A control box hangs beside a heated tank, and this piece holds it there.

Datum: tank axis, with x pointing away from the box and y to the rear.

- Tank wall: outside radius 610 mm, 3 mm stainless sheet, at about 50 °C.
- Box: its flat side faces the tank at x = −662 mm. It is 378 mm high and reaches from y = −59 to −209 mm.
- A vertical pipe, 34 mm diameter, stands at x = −638, y = 0 and must stay clear.
- The box with its contents weighs up to 10 kg; its centre is about 150 mm out from the wall.
- Air must pass between the warm wall and the box.
- Fixed for good on both sides, easy to wash.
- 120 a year.

The load is small: 100 N at 150 mm is 15 N m, spread over welds as long as the box is high. Shape therefore follows the gap and the curved wall.

A channel, folded from 3 mm sheet, does it in one piece. Its 60 mm web lies flat on the box, and two flanges reach to the tank. Because the wall curves away, the flanges differ: about 55 mm at the rear and 64 mm at the front. Each ends on the wall along a straight vertical line, which is simple to weld.

The channel starts at y = −62 mm, so it stays 45 mm clear of the pipe. It is open at top and bottom, so air rises through it and water drains. At 378 mm it is as high as the box. 304 stainless matches the tank wall for welding; the blank is laser cut.

The model, in CadQuery:

```python
"""Bracket. A channel: the web lies on the box, and each flange reaches the shell.

The origin is on the box's flat side, half-way up, at x = -662, y = -62 from the tank axis; x and y point as in the brief.
"""

from math import sqrt
import cadquery as cq

SHELL_R = 610
THIN = 1.5
DOOR_AT = (-756.5, -215, 1323)
DOOR_W = 195
DOOR_H = 384
BOX_W = DOOR_W - 4 * THIN
BOX_H = DOOR_H - 4 * THIN
BRACKET_W, BRACKET_T, BRACKET_Y = 60, 3, -62
BOX_SIDE = DOOR_AT[0] + BOX_W / 2

front = BRACKET_Y - BRACKET_W
reach = [-BOX_SIDE - sqrt(SHELL_R ** 2 - (y + BRACKET_T) ** 2) for y in (BRACKET_Y - BRACKET_T, front)]

# Folded sheet; the inside radius is BRACKET_T.
bracket = (
    cq.Workplane("XY", origin=(0, 0, -BOX_H / 2))
    .polyline([
        (reach[0], 0),
        (0, 0),
        (0, -BRACKET_W),
        (reach[1], -BRACKET_W),
        (reach[1], -BRACKET_W + BRACKET_T),
        (BRACKET_T, -BRACKET_W + BRACKET_T),
        (BRACKET_T, -BRACKET_T),
        (reach[0], -BRACKET_T),
    ])
    .close()
    .extrude(BOX_H)
    .edges("|Z").filter(lambda e: abs(e.Center().x - BRACKET_T) < 0.01).fillet(BRACKET_T)
    .edges("|Z and <X").fillet(2 * BRACKET_T)
)

result = bracket
```
